A travel watch has a second-time-zone hand on the outermost of four nested posts. This part is that post. Heights are from the dial's underside, positive towards the glass.

Inside it turns the hour pipe: 1.72 mm in diameter up to 0.14, then 1.51 up to 1.6. The hour wheel's top face is at -0.75. Outside, a 24-tooth wheel with a 2.40 mm bore is pressed on from -0.66 to -0.11. Under that wheel a loose ring, 3.44 mm in bore, has its lower face at -0.65 and must be carried from below.

The dial is 0.4 mm thick with a 2.7 mm hole. The hand needs a 2.20 mm seat, at least 0.5 mm long, and must clear the dial. The next hand begins above 1.0. Loads are only the hand and its pressing on. 500,000 pieces a year.

All the surfaces are round and share one axis, so this is a lathe part. I choose 303 stainless, which turns cleanly and gives thin walls enough strength for a pressed-on hand.

The outside has three steps. A 3.8 mm flange from -0.73 to -0.66 carries the loose ring and clears the hour wheel by 0.02 mm. A 2.42 mm barrel grips the 24-tooth wheel with a 0.02 mm press and passes through the dial with 0.14 mm all round. It ends at 0.45, so the hand rests 0.05 above the dial. The 2.2 mm hand seat then runs to 1.0.

The inside follows the hour pipe: 1.8 mm up to 0.19, then a reamed 1.55 mm bore. That leaves 0.04 mm on diameter where the two pipes guide each other, and 0.05 between their steps. The pipe's wall is nowhere thinner than 0.3 mm.

The part in FreeCAD (millimetres):

```python
"""Zone pipe."""

import FreeCAD as App
import Part
from FreeCAD import Vector

TIGHT = 0.02
FACE = -0.9
WELL = -1.2
HOUR_WHEEL = (FACE, -0.75)
DAY_WHEEL = (-0.65, -0.5)
ZONE_PIPE_D = 2.4
ZONE_BORE = 1.55
ZONE_HAND = (2.2, 1.0)
ZONE_RECESS = (1.8, 0.19)


def rod(d, span):
    return Part.makeCylinder(d / 2, span[1] - span[0], Vector(0, 0, span[0]))


def steps(start, *stations):
    """A stepped shaft from start upward: each station is (diameter, its top)."""
    rods = []
    for d, top in stations:
        rods.append(rod(d, (start, top)))
        start = top
    return rods[0].multiFuse(rods[1:])


ZONE_PIPE_START, ZONE_PIPE = HOUR_WHEEL[1] + 0.02, [(3.8, DAY_WHEEL[0] - 0.01), (ZONE_PIPE_D + TIGHT, 0.45), ZONE_HAND]

result = (
    steps(ZONE_PIPE_START, *ZONE_PIPE)
    .cut(rod(ZONE_RECESS[0], (WELL, ZONE_RECESS[1])))
    .cut(rod(ZONE_BORE, (WELL, ZONE_HAND[1])))
    .removeSplitter()
)
Part.show(result)
```
